Each hand support of a gait trainer ends in a steel tube, 35 by 4, that can be swivelled in a block. Inside the tube's rear end we need an insert with two tasks. Positions are from that end, forward positive.

First, the catch. A hardened 12 mm pin enters from below at +22.9 and reaches 12.5 mm in from the tube's surface. It must engage at every quarter turn. A patient leaning 750 N on the grip, 308 mm off the tube's axis, twists the tube against it with 231 N m.

Second, retention. Behind the tube the block has a shoulder 6 thick with a 28 mm bore. A cap behind the shoulder, held by an M8 screw, keeps the tube in; 0.3 mm of end float must remain so that it turns. The tube is weldable S355. Plan for 80 a year.

With the tube alone, the pin would bear on 4 mm of wall at a mean radius of 15.5 mm: 14.9 kN on 12 by 4 mm, or 310 MPa, close to yield. A solid insert lets the pin bear over 11.4 of its 12.5 mm; the hole that crosses its own takes the last 1.1. The force rises to 19.6 kN at the smaller mean radius of 11.8 mm, but the pressure falls to 143 MPa.

So I turn a plug from S355 bar, 26.9 in diameter for the 27 mm bore and 45 long, and weld it in. Two 12.2 mm holes cross at right angles and give the four catch positions. They are drilled through tube and plug together, so they line up.

The plug stands 6.3 mm out of the tube, through the shoulder. The cap tightens against its end and not against the block, which leaves the 0.3 mm of float. A weld bead on the tube's end would strike the shoulder and take up that float. So I ask the tube's designer for a chamfer of 3 mm at 45° in the bore at this end; the weld fills it and is ground flush with the tube's end. At its full 26.9 mm the plug would leave only 0.55 mm around it in the shoulder's bore, too little for what the grinder leaves in the corner. So the 6.3 mm that stand out are turned down to 24 mm in diameter, which leaves 2 mm. The M8 thread is 13 deep, and its core hole ends about 4 mm short of the cross holes.

The part in FreeCAD (millimetres):

```python
"""Handrail bung. Fills the tube where the catch bears, and takes the cap that keeps it in the block; its z runs forward from the bung's own rear end, 6.3 behind the tube's end"""

import FreeCAD as App
import Part
from FreeCAD import Vector

BLOCK_SPIGOT = 45
BLOCK_LOCK = 16
BLOCK_STEP = 6
RAIL_D = 35
RAIL_WALL = 4
HANDRAIL_HOLE = 12.2
RAIL_END, BUNG_L, BUNG_OUT = BLOCK_SPIGOT - BLOCK_STEP - 0.1, 45, BLOCK_STEP + 0.3  # how far the tube's end lies behind the front of the arm that holds the block, the bung's length, and how far it stands out of the tube
BUNG_NOSE = 24  # diameter of what stands out of the tube: in the shoulder's bore of 28 it leaves room for the weld's corner
PITCH = {3: 0.5, 4: 0.7, 5: 0.8, 6: 1, 8: 1.25, 10: 1.5, 12: 1.75, 16: 1.5, 20: 2.5, 22: 1.5}
LEAD_IN = 0.5
X, Y, Z = Vector(1, 0, 0), Vector(0, 1, 0), Vector(0, 0, 1)


def drill(body, points, along, diameter, depth):
    for p in points:
        body = body.cut(Part.makeCylinder(diameter / 2, depth, p, along))
    return body


def blind(body, points, along, diameter, depth):
    """Holes that end in the drill's point."""
    body = drill(body, points, along, diameter, depth)
    for p in points:
        body = body.cut(Part.makeCone(diameter / 2, 0, 0.3 * diameter, p + along * depth, along))
    return body


def tap(body, points, along, size, depth):
    """Blind threads, with the core hole three pitches deeper and the drill's point."""
    body = drill(body, points, along, size, depth)
    return blind(body, points, along, round(size - PITCH[size] + 0.01, 1), depth + 3 * PITCH[size])


def spun(profile):
    """A body of revolution about z from its (radius, z) corners."""
    corners = [Vector(r, 0, z) for r, z in profile]
    return Part.Face(Part.makePolygon(corners + corners[:1])).revolve(Vector(0, 0, 0), Z, 360)


def stepped(steps, bore=0, lead=LEAD_IN):
    """The profile of a shaft from (diameter, length) steps up from z = 0, with a lead-in at each end."""
    profile, z = [], 0
    for diameter, length in steps:
        profile += [(diameter / 2, z), (diameter / 2, z + length)]
        z += length
    first, last = profile[0][0], profile[-1][0]
    return [(bore / 2, 0), (first - lead, 0), (first, lead), *profile[1:-1], (last, z - lead), (last - lead, z), (bore / 2, z)]


bung = spun(stepped([(BUNG_NOSE, BUNG_OUT), (RAIL_D - 2 * RAIL_WALL - 0.1, BUNG_L - BUNG_OUT)]))
bung = tap(bung, [Vector(0, 0, 0)], Z, 8, 13)
for across in (X, Y):
    bung = drill(bung, [Z * (BUNG_OUT + RAIL_END - BLOCK_LOCK) - across * RAIL_D], across, HANDRAIL_HOLE, 2 * RAIL_D)

result = bung
Part.show(result)
```
